Each of a drone's two battery bays needs a cover that keeps out rain and jets of water (IP55) and comes off by hand. Take the body's centre as datum, with heights from the deck. The pack spans x = 122 to 300 and y = ±76, and its slack handle reaches 28 mm high. Its leads, up to 20 mm high, run to a plug at x = 82. The cover seals on soft foam, 6.35 mm high before it is squeezed, on a deck that ends at x = 322.5 and y = ±102.5 and runs wider near x = 214, where the arms join. Five fixed lugs, 10.5 mm high, wait inside: at (53, 0), (146, ±88) and (309, ±40). Under one of the two covers a tracker with an inner antenna, 11 mm high, also lies on the deck, at x = 67 to 101 and y = -72 to -44. Small catches for the lugs will be attached to the cover's inside. It sees sun, cold and a 15 m/s airstream, and 60 are needed a year.

Sixty a year does not pay for an injection mould, so the cover is vacuum formed over one simple tool. ASA stands sunlight without paint, and lets the tracker's radio through. A 1.5 mm sheet draws down to a wall of about 1.2 mm, which still flexes under the fingers.

Every wall leans, by 13 degrees at the sides and 26 to 35 degrees elsewhere, so the shell lifts straight off the tool. Edges are rounded to 4 mm, except along the groove in the roof. There are no holes and no undercuts: the catches are bonded in afterwards, and water finds no way through.

The rim runs from x = 41 to 321 and sinks 2 mm into the foam. The slanting wall at its cut corner clears the tracker by 2 mm. The roof is 30 mm above the rim, which leaves 6 mm over the pack's handle. A groove 3 mm deep crosses it between two side ribs and still clears the handle by 3 mm. Over the leads the roof rises to a 45 mm hump.

CAD program (build123d, mm):

```python
"""Cover. Clicks down on its five hooks. The gasket spreads its leaning walls, which draws the hooks under their lugs; pressed in with the fingers, the walls let go. z = 0 is the rim, 4.35 mm above the deck."""

import math
from build123d import *

HEIGHT = 414
ARM_Z = 340
DECK_T = 1.21
GAP = 46  # between the decks
CEILING_Z = ARM_Z + GAP / 2
DECK_Z = CEILING_Z + DECK_T
COVER_T, COVER_R = 1.2, 4  # the wall, as formed from 1.5 mm sheet
GASKET_T = 6.35
GASKET_SQUEEZE = 2
RIM_Z = DECK_Z + GASKET_T - GASKET_SQUEEZE
HUMP_H = HEIGHT - RIM_Z
COVER_H = HUMP_H - 15
COVER_X0, COVER_X1, COVER_Y = 41, 321, 101  # the rim
NOSE_Y, SHOULDER_X = 58, 90  # the rim's cut corners at the inner end
SIDE_LEAN, END_LEAN, NOSE_LEAN, FACET_LEAN = 13, 35, 28, 26  # from upright
RAMP_X0, RAMP_X1 = 117, 145  # from the hump down to the flat
RIB_X, RIB_CREST, RIB_BASE, RIB_H = 214, 10, 34, 5
GROOVE_W, GROOVE_FLOOR, GROOVE_DEEP = 11, 4, 3


def tan(angle):
    return math.tan(math.radians(angle))


def outline(points):
    """A flat face within the points, whichever way round they run."""
    face = Face(Wire.make_polygon(points))
    return face if face.normal_at().Z > 0 else -face


def cover_body(inset, skirt=0):
    """The cover as a solid, inset from its outer faces, and carried on below the rim by skirt."""
    def moved(z, lean):
        return z * tan(lean) + inset / math.cos(math.radians(lean))

    def plan(z):
        slope = (COVER_Y - NOSE_Y) / (SHOULDER_X - COVER_X0)
        drop = moved(z, FACET_LEAN) * math.hypot(1, slope)
        x0, x1, y = COVER_X0 + moved(z, NOSE_LEAN), COVER_X1 - moved(z, END_LEAN), COVER_Y - moved(z, SIDE_LEAN)
        side = [(x0, NOSE_Y + slope * (x0 - COVER_X0) - drop), (COVER_X0 + (y + drop - NOSE_Y) / slope, y), (x1, y)]
        return outline(side + [(a, -b) for a, b in reversed(side)])

    def rib(z):
        flank = math.degrees(math.atan2(RIB_H, (RIB_BASE - RIB_CREST) / 2))
        crest, y = RIB_CREST / 2 - inset * tan(flank / 2), COVER_Y + RIB_H - moved(z, SIDE_LEAN)
        side = [(RIB_X + k * (crest + deep / tan(flank)), y - deep) for k, deep in ((-1, 2 * RIB_H), (-1, 0), (1, 0), (1, 2 * RIB_H))]
        return outline(side + [(a, -b) for a, b in reversed(side)])

    top, hump = COVER_H - inset, HUMP_H - inset
    ramp = inset * tan(math.degrees(math.atan2(HUMP_H - COVER_H, RAMP_X1 - RAMP_X0)) / 2)
    wider = inset * tan(math.degrees(math.atan2(GROOVE_DEEP, (GROOVE_W - GROOVE_FLOOR) / 2)) / 2)
    knee = COVER_Y + RIB_H - COVER_H * tan(SIDE_LEAN) - GROOVE_DEEP - inset * tan(45 / 2)
    with BuildPart() as body:
        for section in (plan, rib):
            for z in (-skirt, hump):
                with BuildSketch(Plane.XY.offset(z)):
                    add(section(z))
            loft(ruled=True)
        with BuildSketch(Plane.XZ):  # the flat behind the hump
            add(outline([(RAMP_X0 - ramp, hump), (RAMP_X1 - ramp, top), (COVER_X1, top), (COVER_X1, hump + 1), (RAMP_X0 - ramp, hump + 1)]))
        extrude(amount=2 * COVER_Y, both=True, mode=Mode.SUBTRACT)
        fillet([e for e in body.edges() if e.center().Z > 0.1 - skirt], COVER_R - inset)
        for k, drop in ((-1, 2 * GROOVE_DEEP), (-1, 0), (1, 0), (1, 2 * GROOVE_DEEP)):  # the groove from rib to rib, which dips into each
            with BuildSketch(Plane.XZ.offset(k * (knee + drop))):
                side = [(GROOVE_FLOOR / 2 + wider, top - GROOVE_DEEP - drop), (GROOVE_W - GROOVE_FLOOR / 2 + wider, top + GROOVE_DEEP - drop)]
                add(outline([(RIB_X + x, z) for x, z in side] + [(RIB_X - x, z) for x, z in reversed(side)]))
        loft(ruled=True, mode=Mode.SUBTRACT)
    return body.part


outside, inside = cover_body(0), cover_body(COVER_T, 1)
with BuildPart() as cover:
    add(outside)
    add(inside, mode=Mode.SUBTRACT)

result = cover.part
```
